Eight a year of this bearing housing, for the roll joints of a powered arm. It ties a cup-shaped neck to a motor plate and carries the spindle.

Heights are from the neck's mouth. The neck has a 72 bore, a 115 flange with six M5 threads on a 100 circle, and a 5 mm pin hole on that circle, a quarter turn from one screw. The spindle's bearings are 35 × 62 × 14, from -14 to 0, and 40 × 62 × 12, from 52 to 64. The first goes in from the neck's side, the second from the other.

The motor plate lies at 62. It has a 68 pilot bore, 2 deep, six M5 screws on a 78 circle and a 5 mm pin on the same circle, all at the same angles as the neck's. A collar behind it, bored 89, reaches down to 47. The flange's screws are driven from the plate's side.

The belt pulls 2.2 kN at 96.5. A hard stop puts 310 N m through the housing.

Two bearings 65 apart have to line up, so this is a turned piece of 6061 with both 61.98 seats cut in one chucking. The seats are 0.02 under the rings' size, which holds the outer rings still.

A 71.96 spigot enters the neck and carries the first bearing inside it. Above it a 5 thick flange takes six M5 screws and the pin. At the flange's circle 310 N m is 6.2 kN, about 1 kN a screw.

The body is 88 across. That clears the 89 collar, and leaves 1.7 beside the heads of the flange's screws. At the far end a 2 high pilot centres the motor plate, over M5 threads 13 deep.

Between the seats the bore is 56, which gives each ring a shoulder of 3. Behind 4 thick ledges it is relieved to 68: the wall stays 10 thick, and the housing loses 140 g.

The part in FreeCAD (millimetres):

```python
"""Roll housing. z = 0 is the neck's foot; the neck's mouth is at z = 48."""

import math
import FreeCAD as App
import Part
from FreeCAD import Vector

PITCH = {3: 0.5, 4: 0.7, 5: 0.8, 6: 1, 8: 1.25, 12: 1.75}
CORE = {3: 2.5, 4: 3.3, 5: 4.2, 6: 5, 8: 6.8, 12: 10.2}
CLEAR = {3: 3.4, 4: 4.5, 5: 5.5, 6: 6.6, 8: 9}
SLIP = 0.04  # taken off a spigot
PRESS = 0.02  # taken off a bearing's seat (N7)
DOWEL, DOWEL_L = 5, 12  # ISO 2338 and DIN 7979
LEAD = 0.5  # lead-in chamfer
JOURNAL = 35
DRIVE_JOURNAL = 40
ROLL_BEARING = (JOURNAL, 62, 14)
DRIVE_BEARING = (DRIVE_JOURNAL, 62, 12)  # next to the pulley of every joint
CAP_T = 6
NECK_BORE = 72
NECK_L = 48
NECK_FLOOR = 12
FLANGE_D = 115
FLANGE_PCD = 100
HOUSING_FLANGE_T = 5
HOUSING_D, HOUSING_BORE, HOUSING_PCD, HOUSING_PILOT = 88, 56, 78, 68
HOUSING_RELIEF, HOUSING_LEDGE = 68, 4  # hollowed between its seats
NECK_ROOM = 16  # between the neck's floor and the cap on the spindle's end, for the cables that bend into the hollow spindle
JOURNAL_Z = NECK_FLOOR + NECK_ROOM + CAP_T
MOTOR_PLATE_Z = 110
PILOT_H = 2
UP, DOWN = Vector(0, 0, 1), Vector(0, 0, -1)


def ring(pcd, count, start=0):
    return [(pcd / 2 * math.cos(a), pcd / 2 * math.sin(a)) for a in (math.radians(start + 360 * k / count) for k in range(count))]


def at_z(points, z):
    return [Vector(x, y, z) for x, y in points]


def turned(points):
    """The solid of a half section, given as (radius, z)."""
    outline = [Vector(x, 0, z) for x, z in points]
    face = Part.Face(Part.makePolygon(outline + outline[:1]))
    return face.revolve(Vector(0, 0, 0), UP, 360)


def drilled(point, along, wall):
    """A blind hole with a drill's cone below its wall."""
    r, depth = wall[-1]
    tip = depth + r / math.tan(math.radians(59))
    tool = turned([(0, 0), *wall, (0, tip)])
    tool.Placement = App.Placement(point, App.Rotation(UP, along))
    return tool


def through(points, along, d, depth):
    return [Part.makeCylinder(d / 2, depth, p, along) for p in points]


def tapped(points, along, m, thread):
    """Blind, drilled three pitches deeper than the thread."""
    r = CORE[m] / 2
    wall = [(m / 2, 0), (m / 2, thread), (r, thread), (r, thread + 3 * PITCH[m])]
    return [drilled(p, along, wall) for p in points]


def reamed(points, along, depth):
    """For a dowel."""
    return through(points, along, DOWEL, depth)


def dowelled(points, along):
    """Blind, for half a dowel."""
    return [drilled(p, along, [(DOWEL / 2, 0), (DOWEL / 2, DOWEL_L / 2 + 2)]) for p in points]


def chamfered(points, *corners, by=LEAD):
    """A turned outline with a lead-in at each of the listed corners."""
    out = []
    for k, p in enumerate(points):
        for q in (points[k - 1], points[(k + 1) % len(points)]) if k in corners else (p,):
            step = by / math.dist(p, q) if k in corners else 0
            out.append((p[0] + (q[0] - p[0]) * step, p[1] + (q[1] - p[1]) * step))
    return out


FLANGE_SCREWS, HOUSING_SCREWS = ring(FLANGE_PCD, 6), ring(HOUSING_PCD, 6)
FLANGE_DOWEL = [(0, FLANGE_PCD / 2)]
HOUSING_DOWEL = [(0, HOUSING_PCD / 2)]
ROLL_SEAT, DRIVE_SEAT = (bearing[1] - PRESS for bearing in (ROLL_BEARING, DRIVE_BEARING))
HOUSING_END = MOTOR_PLATE_Z + PILOT_H
RELIEF_Z = (JOURNAL_Z + ROLL_BEARING[2] + HOUSING_LEDGE, HOUSING_END - DRIVE_BEARING[2] - HOUSING_LEDGE)
HOUSING_OUTLINE = chamfered([(ROLL_SEAT / 2, JOURNAL_Z), ((NECK_BORE - SLIP) / 2, JOURNAL_Z), ((NECK_BORE - SLIP) / 2, NECK_L), (FLANGE_D / 2, NECK_L), (FLANGE_D / 2, NECK_L + HOUSING_FLANGE_T),
                             (HOUSING_D / 2, NECK_L + HOUSING_FLANGE_T), (HOUSING_D / 2, MOTOR_PLATE_Z), ((HOUSING_PILOT - SLIP) / 2, MOTOR_PLATE_Z), ((HOUSING_PILOT - SLIP) / 2, HOUSING_END),
                             (DRIVE_SEAT / 2, HOUSING_END), (DRIVE_SEAT / 2, HOUSING_END - DRIVE_BEARING[2]), (HOUSING_BORE / 2, HOUSING_END - DRIVE_BEARING[2]),
                             (HOUSING_BORE / 2, JOURNAL_Z + ROLL_BEARING[2]), (ROLL_SEAT / 2, JOURNAL_Z + ROLL_BEARING[2])], 0, 1, 3, 4, 6, 8, 9)
HOUSING_HOLES = (through(at_z(FLANGE_SCREWS, NECK_L), UP, CLEAR[5], HOUSING_FLANGE_T) + reamed(at_z(FLANGE_DOWEL, NECK_L), UP, HOUSING_FLANGE_T)
                 + tapped(at_z(HOUSING_SCREWS, MOTOR_PLATE_Z), DOWN, 5, 13) + dowelled(at_z(HOUSING_DOWEL, MOTOR_PLATE_Z), DOWN))

housing = turned(HOUSING_OUTLINE)
relief = Part.makeCylinder(HOUSING_RELIEF / 2, RELIEF_Z[1] - RELIEF_Z[0], Vector(0, 0, RELIEF_Z[0]))
housing = housing.cut(relief)
housing = housing.cut(HOUSING_HOLES)

result = housing
Part.show(result)
```
